- Floor of a pool cleaner: carries its units, admits debris from below and drains when lifted.
- Datum: pool floor (z 0), midway between the axles; x forward.
- Two brushes, radius 54 mm, axis at x 126.7, z 53.3; their bracket hangs from screws at x 131 and 147.
- Side frames meet it at y ±138, with six screws each.
- Motor unit: four feet at x 20 and 50, y ±98, z 17.8, screwed from below.
- Deck lands at z 82, with screws at x −116, y ±130.3; nose screws at y ±122, z 116.
- Lift-out filter, 106 × 232 mm, centred at x −83, underside at z 16; its inlet is 29.6 × 145.6 mm.
- Two drain flaps hang at the rear by holes at z 67, y ±31, ±67, ±103; their cover's screw is at y 0, z 66.
- Squeegee strip under the floor at x −116, held by four plugs in 4 mm holes at y ±32 and ±96.
- Lifting load on the machine: 200 N.
- Chlorinated water, sun; 60,000 a year.

The tub floods, so it needs stiffness and weather resistance but no seals. ASA, injection moulded with 2.8 mm walls, gives both and takes all the mounts in one shot.

The brush tunnel has a 56 mm radius, 2 mm clear of the fins. The mouth is 140 × 24 mm. Its throat rises 16 mm above the floor and enters the filter's inlet with about 0.5 mm to each side; a chamfer and ramped ribs guide the filter down onto it.

The flanks are sunk 9 mm behind the side frames, which leaves length for the screw bosses. The motor unit's screw heads sit in recesses 3 mm deep, clear of the pool floor. Six rear windows, 31 × 16 mm, drain the tub behind the flaps, which hang on moulded pegs. Their lower edges lie 29 mm above the tub's floor, so some water stays in until the machine is tipped rear down.

Four slides form the flanks, the windows and the nose. Inside corners between main walls have a 1.5 mm radius.

The part in CadQuery (millimetres):

```python
"""Tub. Floor pan with the brush tunnel; its flanks are sunk behind the side frames."""

import math
import cadquery as cq

WALL = 2.8
DRAFT = 0.6                          # least draft, on ribs, bosses and bores
BOSS, PILOT, CLEAR = 7.4, 2.7, 4.0   # for tapping screws ISO 7049 ST3.5
PILOT_DEPTH = 12
ROOT_R = 1.5                         # inside corners between walls
SIDES = (-1, 1)                      # right, left
AXLE_X, AXLE_Z = 97, 83
FRAME_Y = 138
FRAME_SCREWS = [(-128, 58), (-70, 30), (-45, 70), (56, 30), (45, 66), (134, 116)]   # into the tub
MODULE = 1.5
RING_TEETH = 80
PINION_TEETH = 24
CENTRES = MODULE * (RING_TEETH - PINION_TEETH) / 2
BRUSH_ANGLE = -45
BRUSH_X, BRUSH_Z = AXLE_X + CENTRES * math.cos(math.radians(BRUSH_ANGLE)), AXLE_Z + CENTRES * math.sin(math.radians(BRUSH_ANGLE))
SUPPORT_SCREWS = (131, 147)
TUNNEL_R = 56
TUNNEL_Z = BRUSH_Z + TUNNEL_R
FLOOR_Z, TUB_Z, TUB_Y, TUB_REAR, TUB_FRONT, TUB_NOSE_Z = 12, 82, 129, -147.5, 161.2, 131
INTAKE_X, INTAKE_L, INTAKE_W, INTAKE_H = -83, 140, 24, 16
LEAD_IN = 30                         # the ramps that guide the basket into its bay
BELLY_X, BELLY_Y, BELLY_H = (-39, 60), 126, 1.2   # the bead round the floor under the motor unit
STRIP_X = -116
STRIP_PLUGS = (-96, -32, 32, 96)
DRAIN_SCREW_Z, DRAIN_FLAP_Y, DRAIN_PEG_Z, DRAIN_PEGS = 66, 67, 67, (-36, 0, 36)
BUMPER_SCREW = (122, 116)            # y, z
WELL = (-116, 130.3)
BOX_FEET = [(20, 98), (50, 98)]
BASKET_L = 106
BASKET_SEAT_Z = 35
TROUGH = 19
UP = (0, 0, 1)
DOWN = (0, 0, -1)
FORE = (1, 0, 0)
AFT = (-1, 0, 0)


def slope(angle):
    return math.tan(math.radians(angle))


def polar(r, angle):
    return r * math.cos(math.radians(angle)), r * math.sin(math.radians(angle))


def both(points):
    """The points (x, y, ...) on the right and on the left."""
    return [(p[0], s * p[1], *p[2:]) for p in points for s in SIDES]


def level(z, x=0, y=0, way=1):
    return cq.Plane((x, y, z), FORE, (0, 0, way))


def across(x, y=0, z=0):
    """A plane across the robot, facing forward, with its second axis up."""
    return cq.Plane((x, y, z), (0, 1, 0), FORE)


def flank(s, x, z, y):
    """A plane facing outward on side s, with its second axis up."""
    return cq.Plane((x, s * y, z), (-s, 0, 0), (0, s, 0))


def several(solids):
    """Solids on one stack, to be added or cut together."""
    return cq.Workplane().add(list(solids))


def pin(at, d, length, way=UP, draft=DRAFT):
    """A boss or a cored hole, d across at its start and narrowing by its draft."""
    if draft:
        return cq.Solid.makeCone(d / 2, d / 2 - length * slope(draft), length, cq.Vector(*at), cq.Vector(*way))
    return cq.Solid.makeCylinder(d / 2, length, cq.Vector(*at), cq.Vector(*way))


def pilot(at, way, d=PILOT, depth=PILOT_DEPTH):
    """The cored hole for a tapping screw, d across half way down, with its lead-in."""
    return pin(at, d + depth * slope(DRAFT), depth, way).fuse(pin(at, d + 1.2, 0.6, way, 45))


def pad(plane, w, h, depth, r=0, draft=DRAFT):
    """A rib, pad or pocket, w by h about the plane's origin, with corners of radius r."""
    outline = cq.Sketch().rect(w, h)
    if r:
        outline = outline.vertices().fillet(r)
    return cq.Workplane("XY").placeSketch(outline).extrude(depth, taper=draft).val().moved(cq.Location(plane))


def through(profile, half, y=0):
    """A side profile of (x, z) corners, run across the robot to both sides of y."""
    return cq.Workplane("XZ", origin=(0, y + half, 0)).polyline(profile).close().extrude(2 * half).val()


def recess(outline, depth, draft):
    """The left flank's pocket: an outline of (x, z) corners, sunk from the frame and narrowing by its draft."""
    rim = cq.Wire.makePolygon([cq.Vector(x, z, 0) for x, z in outline], close=True)
    bottom = rim.offset2D(-depth * slope(draft), "intersection")[0].moved(cq.Location(cq.Vector(0, 0, depth)))
    plane = cq.Plane((0, FRAME_Y, 0), FORE, (0, -1, 0))
    return cq.Solid.makeLoft([rim, bottom], True).moved(cq.Location(plane))


def inside_corners(part):
    """The edges with material on both sides of the angle between their faces."""
    solid = part.solids().val()

    def is_inside(edge):
        at = edge.positionAt(0.5)
        normals = [face.normalAt(at) for face in edge.ancestors(solid, "Face").Faces()]
        aside = normals[0] - normals[-1]
        return aside.Length > 0.01 and solid.isInside(at + aside.normalized() * 0.05)

    return part.edges().filter(is_inside)


def tunnel(r):
    """The room of radius r round the brushes, open forward and downward."""
    at = lambda angle: (BRUSH_X + polar(r, angle)[0], BRUSH_Z + polar(r, angle)[1])
    return (
        cq.Workplane("XZ", origin=(0, 160, 0))
        .moveTo(*at(179))
        .threePointArc(at(135), at(90))
        .lineTo(200, BRUSH_Z + r)
        .lineTo(200, 0)
        .lineTo(at(179)[0] - at(179)[1] * slope(1), 0)
        .close()
        .extrude(320)
        .val()
    )


def tub_profile(inset, top, lean=0):
    return [(TUB_REAR + inset, top), (TUB_REAR + inset + lean, 27 + inset * 0.45), (-130 + inset * 0.37, FLOOR_Z + inset), (100, FLOOR_Z + inset), (100, top)]


def drain_windows():
    return [pad(across(TUB_REAR - 1, s * DRAIN_FLAP_Y + y, 52), 31, 16, 5.5, 2) for s in SIDES for y in DRAIN_PEGS]


floor, roof, sunk = FLOOR_Z + WALL, TUNNEL_Z + WALL, FRAME_Y - TUB_Y
room = through(tub_profile(WALL, TUB_Z + 1, 0.8), FRAME_Y).intersect(pad(level(TUB_Z + 1, way=-1), 400, 2 * (TUB_Y - WALL), 80, draft=0.8))
tub = (
    cq.Workplane(obj=through(tub_profile(0, TUB_Z), FRAME_Y))
    .union(through([(-164.2, TUB_Z), (-164.2, TUB_Z - 2.2), (TUB_REAR, TUB_Z - WALL), (TUB_REAR, TUB_Z)], FRAME_Y))
    .union(tunnel(TUNNEL_R + WALL).intersect(through([(60, FLOOR_Z), (TUB_FRONT, FLOOR_Z), (TUB_FRONT, 120), (60, 120)], FRAME_Y)))
    .cut(tunnel(TUNNEL_R))
    .cut(room.cut(tunnel(TUNNEL_R + WALL)))
    .union(through([(TUB_FRONT - WALL - 0.2, roof - 1), (TUB_FRONT, roof - 1), (TUB_FRONT, TUB_NOSE_Z), (TUB_FRONT - WALL + 0.2, TUB_NOSE_Z)], FRAME_Y))
    .union(pad(level(floor, INTAKE_X), INTAKE_W + 4.6, INTAKE_L + 4.6, INTAKE_H, 5, 1))               # intake throat
)
outline = tub_profile(WALL, TUB_Z - WALL)[:3] + [(BRUSH_X - TUNNEL_R - 3.4, floor), (BRUSH_X - TUNNEL_R - 2.7, 58), (71.6, TUB_Z - WALL)]
pocket = recess(outline, sunk, 1)
tub = tub.cut(several([pocket, pocket.mirror("XZ")]))
tub = inside_corners(tub).fillet(ROOT_R)

for s in SIDES:
    bosses = [pin((x, s * TUB_Y, z), BOSS, sunk, (0, s, 0)) for x, z in FRAME_SCREWS[:-1]]
    bosses.append(pad(flank(s, WELL[0], TUB_Z - 7.5, TUB_Y), BOSS, 12, 5))
    tub = tub.union(several(bosses))
    cheek = [(122, roof - 1), (TUB_FRONT, roof - 1), (TUB_FRONT, TUB_NOSE_Z), (134, TUB_NOSE_Z)]
    tub = tub.union(through(cheek, WALL / 2, s * (FRAME_Y - WALL / 2)))   # cheeks of the nose
    x, z = FRAME_SCREWS[-1]
    tub = tub.union(pad(level(roof, x, s * (FRAME_Y - 7)), BOSS, 11, z + 3.6 - roof))
    y, z = BUMPER_SCREW
    tub = tub.union(pad(level(roof, TUB_FRONT - 6.5, s * y), 12, BOSS - 0.6, z + 3.4 - roof))
    tub = tub.union(pin((TUB_FRONT - 1, s * y, z), BOSS - 0.6, 1.7, FORE))
for s in SIDES:
    tub = tub.cut(several([pilot((x, s * FRAME_Y, z), (0, -s, 0), depth=10.8) for x, z in FRAME_SCREWS]))
    tub = tub.cut(several([
        pilot((WELL[0], s * WELL[1], TUB_Z), DOWN, depth=11.5),
        pilot((TUB_FRONT + 0.7, s * BUMPER_SCREW[0], BUMPER_SCREW[1]), AFT, depth=11.4),
    ]))

throat_top = cq.selectors.NearestToPointSelector((INTAKE_X, 0, floor + INTAKE_H))
tub = tub.faces(throat_top).edges().chamfer(1.4)   # leads the basket on
tub = tub.cut(several([
    pad(level(FLOOR_Z, INTAKE_X), INTAKE_W, INTAKE_L, WALL + INTAKE_H, 3, 1),
    pad(level(FLOOR_Z, INTAKE_X), INTAKE_W + 4, INTAKE_L + 4, 2.2, 5, 45),
]))
tub = tub.union(several([pad(level(floor, INTAKE_X, s * 96), 44, 2, BASKET_SEAT_Z - TROUGH - floor) for s in SIDES]))   # the basket stands on these
for s in SIDES:                                                                                # ramped ribs guide the basket from the sides and the front
    ramp = (
        cq.Workplane("YZ", origin=(-130, 0, 0))
        .polyline([(s * (TUB_Y - WALL), TUB_Z), (s * (TUB_Y - WALL - 30 * slope(LEAD_IN)), TUB_Z - 30), (s * 100, TUB_Z)])
        .close()
        .extrude(100)
        .val()
    )
    tub = tub.union(several([pad(level(floor, INTAKE_X + x, s * (TUB_Y - 6.6)), 2.4, 11.4, TUB_Z - floor).cut(ramp) for x in (-28, 28)]))
    x = INTAKE_X + BASKET_L / 2 + 0.5
    guide = through([(x, floor), (x + 10.6, floor), (x + 8.6, 58), (x + 0.3 + 12 * slope(LEAD_IN), 58), (x + 0.3, 46)], 2, s * 60)
    tub = tub.union(guide.intersect(pad(level(floor, x, s * 60), 30, 2.4, 50)))

(x0, x1), y = BELLY_X, BELLY_Y
flare = BELLY_H * slope(20)
bead = pad(level(FLOOR_Z, (x0 + x1) / 2, way=-1), x1 - x0, 2 * y, BELLY_H, 6, 20)
inner = pad(level(FLOOR_Z - BELLY_H, (x0 + x1) / 2 + 8), x1 - x0 + 8 + 2 * flare, 2 * y - 8 + 2 * flare, BELLY_H, 3 + flare, 20)
tub = tub.union(bead.cut(inner))
tub = tub.union(pin((0, 0, FLOOR_Z), 7, BELLY_H, DOWN, 20))                                    # the sprue's pad

feet = both(BOX_FEET)                                                                          # feet of the motor unit, screwed from below
tub = tub.union(several([pin((x, y, floor), 13, 3, UP, 3) for x, y in feet]))
tub = tub.cut(several([pin((x, y, FLOOR_Z), 8.2, 3, UP, 2) for x, y in feet]))
tub = tub.cut(several([pin((x, y, FLOOR_Z + 3), CLEAR, WALL, UP, 0) for x, y in feet]))

tub = tub.union(several([pad(level(floor, -29, y), 36, 1.8, 5) for y in (-60, 0, 60)] + [pad(level(floor, -12), 1.8, 2 * TUB_Y - 6, 4)]))
tub = tub.cut(several([pin((STRIP_X, y, FLOOR_Z), 4, WALL, UP, 0) for y in STRIP_PLUGS] + [pin((x, 0, TUNNEL_Z), CLEAR, WALL, UP, 0) for x in SUPPORT_SCREWS]))
tub = tub.cut(several(drain_windows()))
tub = tub.union(several([pin((TUB_REAR, s * DRAIN_FLAP_Y + y, DRAIN_PEG_Z), 3.2, 5, AFT) for s in SIDES for y in DRAIN_PEGS]))   # the drain flaps hang on these
tub = tub.union(pin((TUB_REAR, 0, DRAIN_SCREW_Z), BOSS, 12.5, AFT))
tub = tub.cut(several([pilot((TUB_REAR - 12.5, 0, DRAIN_SCREW_Z), FORE)]))

result = tub
```
